People around a robot must see its state from any side. Twenty lamps stand inside the tool end, 25.5 mm from its axis, and this part brings their light out as one glowing band.

- It sits on a ledge, z = 0, round a wall 67 mm across. Its outside is flush at 72 mm.
- The tool flange's face is at z = 7 mm.
- Twenty slots lead through the wall at 9° and every 18°, from a radius of 26 mm outward. They are 4 mm wide, flare to about 7.2 mm at the wall's outside, have their floor at z = 1.8 mm and are open toward the flange.
- An O-ring, 67 mm bore and 1.2 mm cord, seals against the flange; sealant closes the ledge.
- No load but knocks. IP54.
- Make 1,500 a year.

A plain band in front of twenty lamps would show twenty dots, so each lamp gets a light guide of its own. Spokes 3.6 mm wide at the foot and 3 mm high start 0.7 mm from the lamps, run out through the slots and flare to about 7 mm where they join the band. There the mouths are under 4 mm apart, and the diffusing plastic blends them.

Spokes and band are one moulding in diffusing polycarbonate, which takes knocks. The mould's halves meet under the spokes, and the band's faces have a slight draft. Straight spokes, 3 mm high, would drag in the mould, so their sides and inner ends have 1° of draft. They narrow toward the flange, which takes 0.05 mm off each face at the top.

The band is 6.7 mm high, 0.3 mm short of the flange, so the metal parts close on each other and not on the plastic. A rebate in its top edge leaves the O-ring a room 0.95 mm high. That presses the 1.2 mm cord by a fifth and takes up the scatter of a moulded height. Each spoke has 0.2 mm of play to the floor of its slot, and to each side 0.2 mm at its foot and 0.25 mm at its top.

The model, in CadQuery:

```python
"""Light ring."""

from math import radians, tan
import cadquery as cq

WRIST_D = 72
WRIST_R = WRIST_D / 2
WRIST_SPIGOT = 52
LIGHT_Z, TOOL_SPLIT, LIGHT_T = 6, 13, 2.5  # ledge and tool flange's face, both from the last joint's output flange, which lies 6 under this part's z = 0; width of the ledge
TOOL_REBATE = (1.6, 0.95)
LAMPS, LAMP_START = 20, 9  # number and first angle; four lie between each two of the five screws that hold the tool flange
WINDOW_W, WINDOW_Z, WINDOW_MOUTH = 4, 7.8, (35, 8)  # a slot for each lamp: width, floor (from that output flange too), and the radius and diameter of its flared mouth
SPOKE_H, SPOKE_PLAY, SPOKE_DRAFT = 3, 0.2, 1  # the light ring's spokes in these slots; their draft in degrees
SPOKE_Z = WINDOW_Z + SPOKE_PLAY - LIGHT_Z


def make_spokes():
    """They fill the slots from the lamps to the light ring, but for the play, and narrow toward the flange to leave the mould."""
    (mouth_r, mouth_d), inner = WINDOW_MOUTH, WRIST_SPIGOT / 2 + SPOKE_PLAY
    foot, slimmer = mouth_d / 2 - SPOKE_PLAY, SPOKE_H * tan(radians(SPOKE_DRAFT))
    base = cq.Workplane("XY", origin=(0, 0, SPOKE_Z))
    bars = (
        base.polarArray((inner + mouth_r) / 2, LAMP_START, 360, LAMPS)
        .rect(mouth_r - inner, WINDOW_W - 2 * SPOKE_PLAY)
        .extrude(SPOKE_H, taper=SPOKE_DRAFT)
    )
    cone = cq.Solid.makeCone(foot, foot - slimmer, SPOKE_H)
    mouths = base.polarArray(mouth_r, LAMP_START, 360, LAMPS).eachpoint(lambda loc: cone.moved(loc), True)
    inside = (
        cq.Workplane("XY", origin=(0, 0, SPOKE_Z - SPOKE_H / 2))
        .circle(WRIST_R - LIGHT_T / 2)
        .extrude(2 * SPOKE_H)
    )
    return bars.union(mouths).intersect(inside)  # they end inside the band


def light_ring_profile():
    """Bedded in clear sealant on the housing's ledge. An O-ring in its rebate seals against the tool flange."""
    r, height = WRIST_R, TOOL_SPLIT - LIGHT_Z - 0.3
    wall, floor = r - LIGHT_T + TOOL_REBATE[0], TOOL_SPLIT - LIGHT_Z - TOOL_REBATE[1]
    return [(r - LIGHT_T + 0.25, 0), (r, 0), (r - 0.1, height), (wall, height), (wall, floor), (r - LIGHT_T + 0.25, floor), (r - LIGHT_T + 0.15, SPOKE_Z)]


def make_light_ring():
    """A spoke leads each lamp's light out and flares into the diffusing band; the mouths lie under 4 apart, so the band glows all round."""
    return (
        cq.Workplane("XZ")
        .polyline(light_ring_profile())
        .close()
        .revolve(360, (0, 0, 0), (0, 1, 0))
        .union(make_spokes())
    )


result = make_light_ring()
```
